A shaft for the knuckle of a robotic finger, 200 a year. Sizes run from the middle of the knuckle (mm).

- Bearings: bronze bushes from 4.9 to 7.4 on each side, with bores of 4.02 on one side and 3.02 on the other.
- Between them, lever and wheel sit on the shaft and must turn with it. Their bores are just under 4 mm, with one flat 1.6 from the centre, and reach out to 4.85 on both sides. Half of the shafts carry a single swinging piece instead, with the same bore.
- Torque between wheel and lever: up to 1.7 N m.
- Load at each bush: up to 280 N.
- The shaft goes in from one side, after all other parts are in place, and may not stand out beyond the bushes.
- Greased, open to indoor air.

The unequal bushes allow a stepped shaft that is pushed in from one side: its 3 mm end passes the 4 mm bores and their flats freely.

One flat, 0.4 mm deep, runs between the two bearings and locks wheel and lever to each other. It stops short of both journals, so the bushes run on full rounds. Cones at the tip and at the step lead the shaft in. Its length of 14.8 mm ends flush with the bushes.

The thin journal is the weak place. There 280 N acts 1.3 mm from the step, and 364 N mm over a section modulus of 2.65 mm³ gives about 140 MPa, which hardened 420 stainless steel bears easily. Hardness also protects the journals from dust caught in the bronze. The shaft is turned, hardened and then ground to size.

The part in OpenSCAD (millimetres):

```openscad
// Knuckle pin.

$fn = 96;

d = 4;
flat = 1.6;
key = 4.85;
pilot = 3;
BUSH_W = 2.5;
LEAD_IN = 0.3;
FORK_IN = 4.9;

end = FORK_IN + BUSH_W;

// Diameter and z of each corner, from the tip on; a cone leads on to each step.
pin_profile = [
    [pilot - 2 * LEAD_IN, -end],
    [pilot, LEAD_IN - end],
    [pilot, -key],
    [d, 2 * LEAD_IN - key],
    [d, end]
];

module shaft() {
    corners = [for (c = pin_profile) [c[0] / 2, c[1]]];
    rotate_extrude()
        polygon(concat([[0, -end]], corners, [[0, end]]));
}

difference() {
    shaft();
    translate([flat, -d, -key])
        cube([d - flat, 2 * d, 2 * key]);
}
```
